Please design the bottom plate of a robot's welded steel pedestal. It ties the pedestal to a concrete floor.

Take the plate's centre as datum. The pedestal's walls, 8 mm thick, form a box 720 mm square outside, with outer corners of 20 mm radius. They are welded to your plate inside and out. In the middle of the two X sides the wall steps inward as a niche, 150 mm wide and 102 mm deep inside its own 8 mm wall, open to the outside.

The robot can tip the pedestal with 25 kNm in any direction. Floors are uneven, so the fitter must be able to level the pedestal and then fill under it with grout. He works from outside only. The hall has oil mist. We need 1,000 a year.

The plate must spread 25 kNm into the floor, and everything the fitter touches must lie outside the box.

It is cut from 20 mm S235, which welds to the walls, and is 830 mm square. Four 22 mm anchor holes sit at ±376 mm in both directions, beyond the box's rounded corners, where a washer has room. If the two far anchors alone resist, 791 mm from the tipping edge, each pulls 25 / (2 × 0.791) = 16 kN. Two more holes at X ±305 lie in the niches.

Four M20 threads at X ±360, Y ±40 take levelling screws, also reached through the niches. The 440 by 620 mm opening lets grout fill the middle. It leaves 30 mm of plate inside the niches and 42 mm inside the walls for the inner welds. The outline's corners are rounded to 20 mm, and all edges are broken.

The part in OpenSCAD (millimetres):

```openscad
// Riser foot.

$fn = 192;

RISER_FOOT = 800;
FOOT_THICK = 20;
JACK_SCREW = 20;
ANCHOR = 22;

function corners(x, y) = [[x, y], [-x, y], [-x, -y], [x, -y]];

JACK_SCREWS = corners(360, 40);
ANCHORS = concat(corners(376, 376), [[305, 0], [-305, 0]]);

module panel(long, wide, r) {
    offset(r = r)
        square([long - 2 * r, wide - 2 * r], center = true);
}

module holes(places, d) {
    for (p = places)
        translate(p)
            circle(d = d);
}

linear_extrude(height = FOOT_THICK)
    difference() {
        panel(RISER_FOOT + 30, RISER_FOOT + 30, 20);
        panel(440, 620, 60);  // for the grout
        holes(ANCHORS, ANCHOR);
        holes(JACK_SCREWS, JACK_SCREW);
    }
```
